Where a 50 mm quartz tube leaves the end of a split furnace body, this half ring lines the notch in the sheet-steel end cap and keeps the fibre heater from sliding out. Measured from the tube's axis and the cap's outer face, the cap's 1.5 mm plate has a semicircular notch of radius 33.5, and the heater has a ledge 20 mm below that face, inside a step of radius 34. The other half of the body closes against it at the parting plane, where the casings must stay about 2 mm apart so that only the fibre touches; 900 are needed a year, and the only load is the heater's weight of about 1 kg.

The notch needs a wall 20 mm deep that follows a half circle. Turning it from bar would waste most of the metal, so I laser cut a strip of 1.5 mm DC01, roll it and weld it into the cap. Using the cap's own sheet makes the weld easy, and both are powder coated together.

The outside radius is 33.5, to fill the notch. That leaves 0.5 mm to the heater's step, so the heater can slide past. The inside radius is 32, which keeps the steel 7 mm from the tube.

The wall runs the full 20 mm, from flush with the cap's face down to the heater's ledge, so its lower edge is the stop. Both ends finish 1 mm short of the parting plane, which leaves 2 mm between the halves when the body is shut. The ends are cut square to the strip, as the laser leaves them.

CAD program (CadQuery, mm):

```python
"""Cap collar. Rolled wall of the notch round the tube.

The tube's axis is x = y = 0 and the parting plane is y = 0. z = 0 is the middle of the body, so the cap's outer face is at z = 160.
"""

import cadquery as cq

SHEET = 1.5  # casings; bends have an inside radius of one thickness unless another is named
BODY_H = 320
GAP = 1  # from the parting plane to the casing; only the fibre faces meet
NOTCH_D, OPENING_H = 64, 280  # round the tube; between the lips of the caps

height = (BODY_H - OPENING_H) / 2

sector = (
    cq.Workplane("XY", origin=(0, 0, OPENING_H / 2))
    .polyline([(0, 0), (NOTCH_D, 2 * GAP), (0, 2 * NOTCH_D), (-NOTCH_D, 2 * GAP)])
    .close()
    .extrude(height)
)

collar = (
    cq.Workplane("XY", origin=(0, 0, OPENING_H / 2))
    .circle(NOTCH_D / 2 + SHEET)
    .circle(NOTCH_D / 2)
    .extrude(height)
    .intersect(sector)
)

result = collar
```
